- The outer skin of a plate reader's keypad: users find and press the keys on it and read the display through it. 800 a year.
- All sizes in mm from the middle of the display, x to the right, y up the panel.
- It lies in a recess of the case, at its level x −82.8 to 96.8, y −54.8 to 26.4.
- Below it is a bonded spacer, open from x −71.5 to 90.5 and y −50.5 to −14.
- Snap domes of 2.8 N and 0.3 travel stand at x −52, −28, 0, 28, 52 on y −22.5, and x −28, 0, 28 on y −38. Each has a 4 mm nub that rises 0.6 above the spacer.
- The drawer key's dome, at (76.5, −38), is level with the spacer.
- The display's characters fill 73.5 x 11.5. A separate clear pane will cover them.
- A key needs 5 N at most. Wiped with 70% ethanol.

A single film over all keys leaves no gaps for liquid and wipes clean. PET withstands 70% ethanol and many small bends. The film is 0.254 mm thick: the domes use 2.8 N of the 5 N, so bending the film may add no more than 2.2 N.

Eight keys are formed 0.6 mm high, to match the nubs beneath, so a press reaches the dome without lost travel. They measure 19 x 9.5 mm at the foot, and the one at (28, −38) is 19 x 14 mm. Their walls slope at 45°, which stretches the film there about 1.4 times; steeper walls would thin it more. The drawer key has no nub, so the film stays flat over it.

The window is 82 x 17 mm, which leaves 4.2 mm beside the characters and 2.7 mm above and below them. The outline, 177 x 80 mm, has 0.3 mm of play in the recess at the left and below, 0.9 mm above and 2.3 mm on the right.

The part in CadQuery (millimetres):

```python
"""Overlay."""

import cadquery as cq

PAD = (140, 317, 37.5, 117.5)
FILM = 0.254
EMBOSS = 0.6
KEY_X, KEY_ROWS, KEY_W, KEY_H = 222.5, (69.5, 54), 19, 9.5
KEYS = [*[(KEY_X + x, KEY_ROWS[0], KEY_H) for x in (-52, -28, 0, 28, 52)],
        *[(KEY_X + x, KEY_ROWS[1], h) for x, h in ((-28, KEY_H), (0, KEY_H), (28, 14))]]
WINDOW_AT = (KEY_X, 92)
WINDOW = (82, 17)


def on_pad(x, y):
    return x - WINDOW_AT[0], y - WINDOW_AT[1]


def key_pads(z):
    """The embossed keys, with walls at 45 degrees."""
    pads = cq.Workplane("XY")
    for x, y, h in KEYS:
        outline = cq.Sketch().rect(KEY_W, h).vertices().fillet(1 + EMBOSS)
        pads.add(
            cq.Workplane("XY", origin=(*on_pad(x, y), z))
            .placeSketch(outline)
            .extrude(EMBOSS, taper=45)
        )
    return pads


window = cq.Workplane("XY").rect(*WINDOW).extrude(FILM).edges("|Z").fillet(2)

overlay = (
    cq.Workplane("XY")
    .moveTo(*on_pad((PAD[0] + PAD[1]) / 2, (PAD[2] + PAD[3]) / 2))
    .rect(PAD[1] - PAD[0], PAD[3] - PAD[2])
    .extrude(FILM)
    .cut(window)
    .union(key_pads(FILM))
    .cut(key_pads(0))
)

result = overlay
```
